In a robot arm this bracket turns on the yaw drive (J1) and carries the pitch drive (J2). 200 a year.

Datum: J1's axis and its output's end face.
- J2's axis is 40.5 up and 20 forward. Its output faces left, with its end 30.5 left of J1's axis.
- Both outputs: 35 mm pilot, six M3 on a 27 circle, three 4 mm pegs on a 20 circle.
- The arm's drum, 62 in diameter and 58 wide, turns about J2 with the middle of its width on J1's axis, and is fitted from the right.
- A separate cheek then closes the right side. It seats 29.5 right, with M4 screws at -11, 0 and 11 and 4 mm dowels at -19 and 19 along the arm, 3 up.
- J1's fixed rim is 1.5 below the datum face.
- 6 mm pressed stop pins: J1's 34.3 behind and 9.2 left of its axis; J2's 23.8 below and 4.2 behind its axis.
- Either drive gives up to 36 N m.

The drum has to enter from the right, so the bracket is an L: a turntable on J1 and one upright cheek on the left. Milling both from one block keeps the two drive seats square without adjustment.

Between J1's rim and the drum there are 11 mm. The turntable takes 8 of them, with 0.5 mm below and 2.5 above, so its six M3 screws are countersunk. The cheek is 6 mm thick. At its 48 mm wide root, 36 N m gives 36,000 / 2,304 = 16 MPa.

Strength in bulk isn't the issue; the small features are. J2's stop pin takes 36 / 0.0242 = 1,490 N in a 6 mm hole, and the pressed pins must stay tight. Hence 7075.

Each seat has a 1 mm recess that centres on the pilot and 4.1 mm peg holes that only clock it. A rounded ear carries J1's pin outside the turntable. The right edge has three M4 threads and two reamed dowel holes for the other cheek.

CAD program (build123d, mm):

```python
"""Shoulder bracket. x points forward, y left and z up; z = 0 lies on J1's axis, 67.5 below the end face of its output."""

import math
from functools import cache
from build123d import *

PITCH = {3: 0.5, 4: 0.7, 5: 0.8, 6: 1, 8: 1.25}
TAP_DRILL = {3: 2.5, 4: 3.3, 5: 4.2, 6: 5, 8: 6.8}
CLEAR = {3: 3.4, 4: 4.5, 5: 5.5, 6: 6.6, 8: 9}
SUNK_HEAD = 2.24  # ISO 10642: head diameter over thread diameter
PRESS = 0.02  # comes off the holes that dowels are pressed into
LARGE_L = 51
SMALL_L = 41
OUTPUT_D = 35
OUTPUT_H = 5.5
RECESS = 1
OUTPUT_PCD = 27
PEG_PCD = 20
PEG_D = 4
PEG_HOLE = PEG_D + 0.1  # drilled: it slides onto the modules' pegs, whose size and circle may each be 0.05 off
PIN_HOLE = PEG_D - PRESS  # reamed: tight on an m6 dowel
DOWEL_IN = 6
SEAT_H = OUTPUT_H - RECESS  # where a driven bracket begins
J2_X = 20
J2_Z = 108
DRUM_FLOOR = 3
DRUM_RIM = 4
LARGE_HALF, SMALL_HALF = ((DRUM_FLOOR + length + DRUM_RIM) / 2 for length in (LARGE_L, SMALL_L))
CHEEK_T, CHEEK_R, FORK = 6, 27, LARGE_HALF + 0.5
STOP_PINS = ((35.5, 165), (24.2, 100), (24.2, -100), (24.2, -60))  # radius and angle of stop pins about their joints' axes; the first two, J1's and J2's, are in this bracket
STOP_HEAD = 7
STOP_SHANK = 6  # reamed H7: tight on the stop pins' s6 shanks
FOOT_FLOOR = 11
J1_FRONT = FOOT_FLOOR + LARGE_L
TURRET_Z, TURRET_T, TURRET_HALF, TURRET_R = J1_FRONT + SEAT_H, 8, 24, 33
CHEEK_SCREWS = (-11, 0, 11)
CHEEK_DOWELS = (-19, 19)
X, Y, Z = Vector(1, 0, 0), Vector(0, 1, 0), Vector(0, 0, 1)


def frame(origin, z, x=None):
    return Location(Plane(origin=origin, z_dir=z) if x is None else Plane(origin=origin, z_dir=z, x_dir=x))


def at_y(y):
    """Sketch plane with axes x and z; it extrudes toward -y."""
    return Plane.XZ.offset(-y)


def at_z(z):
    return Plane.XY.offset(z)


def on_y(y, way, points):
    return [frame((x, y, z), Y * way) for x, z in points]


def on_z(z, way, points):
    return [frame((x, y, z), Z * way) for x, y in points]


def polar(r, angle):
    return r * math.cos(math.radians(angle)), r * math.sin(math.radians(angle))


def circle(pcd, n, start=0):
    return [polar(pcd / 2, start + k * 360 / n) for k in range(n)]


def within(place, seats):
    return [place * seat for seat in seats]


def panel(u, v, r=0, mode=Mode.ADD):
    """A rectangle of a sketch between two values on each axis."""
    with Locations((sum(u) / 2, sum(v) / 2)):
        size = abs(u[1] - u[0]), abs(v[1] - v[0])
        RectangleRounded(*size, r, mode=mode) if r else Rectangle(*size, mode=mode)


def outline(points, mode=Mode.ADD):
    """A polygon of a sketch, whichever way round its corners are listed."""
    area = sum(a[0] * b[1] - b[0] * a[1] for a, b in zip(points, [*points[1:], points[0]]))
    Polygon(*(points if area > 0 else points[::-1]), align=None, mode=mode)


def near(items, *points):
    """The vertices that lie nearest to the points."""
    return [items.sort_by_distance(p)[0] for p in points]


def tangent(centre, r, point, side):
    """Where a line from the point touches the circle."""
    du, dv = point[0] - centre[0], point[1] - centre[1]
    u, v = polar(r, math.degrees(math.atan2(dv, du) + side * math.acos(r / math.hypot(du, dv))))
    return centre[0] + u, centre[1] + v


def turned(profile, seats=(Location(),), mode=Mode.ADD):
    """A body of revolution about z through (diameter, z) corners, at each seat."""
    body = Solid.revolve(Face(Wire.make_polygon([(d / 2, 0, z) for d, z in profile])), 360, Axis.Z)
    with Locations(*seats):
        add(body, mode=mode)


def sink(seats, *steps):
    """A hole through (diameter, depth) corners, sunk from each seat."""
    turned([(0, -steps[0][1]), *((d, -depth) for d, depth in steps), (0, -steps[-1][1])], seats, Mode.SUBTRACT)


def drilled(seats, d, depth):
    sink(seats, (d, 0), (d, depth))


def countersunk(seats, m, depth):
    sink(seats, (SUNK_HEAD * m, 0), (CLEAR[m], (SUNK_HEAD * m - CLEAR[m]) / 2), (CLEAR[m], depth))


def tapped(seats, m, depth):
    """A blind thread, drilled three pitches deeper."""
    sink(seats, (m, 0), (m, depth), (TAP_DRILL[m], depth), (TAP_DRILL[m], depth + 3 * PITCH[m]))


def bored(seats, d, depth, lead=0.4):
    """An H7 seat with its lead-in."""
    sink(seats, (d + 2 * lead, 0), (d, lead), (d, depth))


def dowelled(seats, d, depth=DOWEL_IN):
    """A blind reamed hole with its lead-in; the dowel is pressed to its floor."""
    pilot = round(d - 0.2, 1)
    sink(seats, (d + 0.6, 0), (d, 0.3), (d, depth), (pilot, depth), (pilot, depth + 0.6))


def only(builder):
    return builder.part.solid()


J1_OUT = frame((0, 0, J1_FRONT), Z, X)
J2_OUT = frame((J2_X, LARGE_HALF - DRUM_RIM, J2_Z), Y, X)
OUTPUT_HOLES = circle(OUTPUT_PCD, 6)
PEGS = circle(PEG_PCD, 3, 30)


def output_screws(place, thickness):
    return within(place, on_z(SEAT_H + thickness, 1, OUTPUT_HOLES))


def output_seat(place, thickness):
    """The face for a module's output: pilot recess, three peg holes and six countersunk M3."""
    bored(within(place, on_z(SEAT_H, -1, [(0, 0)])), OUTPUT_D, RECESS, 0.3)
    drilled(within(place, on_z(SEAT_H, -1, PEGS)), PEG_HOLE, thickness)
    countersunk(output_screws(place, thickness), 3, thickness)


def stop_pin(place, joint):
    """The seat of the pin that meets the stop on the case of J1 or J2, just beyond the joint's range."""
    return place * frame((*polar(*STOP_PINS[joint - 1]), SEAT_H), -Z)


def shoulder_outline():
    top = TURRET_Z + TURRET_T
    centre, rear, front = (J2_X, J2_Z), (-TURRET_HALF, top), (TURRET_HALF, top + 4)
    with BuildSketch() as s:
        with Locations(centre):
            Circle(CHEEK_R)
        outline([(-TURRET_HALF, TURRET_Z), (TURRET_HALF, TURRET_Z), front, tangent(centre, CHEEK_R, front, 1), centre, tangent(centre, CHEEK_R, rear, -1), rear])
        fillet(near(s.vertices(), front), 7)
    return s.sketch


CHEEK_SEATS = on_y(-FORK - CHEEK_T, -1, [(x, TURRET_Z + TURRET_T / 2) for x in CHEEK_SCREWS])
CHEEK_PINS = [(x, TURRET_Z + TURRET_T / 2) for x in CHEEK_DOWELS]


@cache
def make_shoulder_bracket():
    with BuildPart() as p:
        with BuildSketch(at_z(TURRET_Z)) as s:
            Circle(TURRET_R)
            panel((-TURRET_R, TURRET_R), (-FORK, FORK + CHEEK_T), mode=Mode.INTERSECT)
            panel((-TURRET_HALF, TURRET_HALF), (-FORK, FORK + CHEEK_T))
            fillet([v for v in s.vertices() if abs(abs(v.X) - TURRET_HALF) < 0.01 and abs(v.Y) < FORK - 1], 8)
            with Locations(ear := polar(*STOP_PINS[0])):
                Circle(STOP_HEAD)
            fillet(s.vertices().sort_by_distance(ear)[:2], 8)
        extrude(amount=TURRET_T)
        extrude(at_y(FORK + CHEEK_T) * shoulder_outline(), amount=CHEEK_T)
        output_seat(J1_OUT, TURRET_T)
        output_seat(J2_OUT, CHEEK_T)
        drilled([stop_pin(J1_OUT, 1)], STOP_SHANK, TURRET_T)
        drilled([stop_pin(J2_OUT, 2)], STOP_SHANK, CHEEK_T)
        tapped(within(Pos(0, CHEEK_T, 0), CHEEK_SEATS), 4, 7.5)
        dowelled(on_y(-FORK, -1, CHEEK_PINS), PIN_HOLE)
    return only(p)


result = make_shoulder_bracket()
```
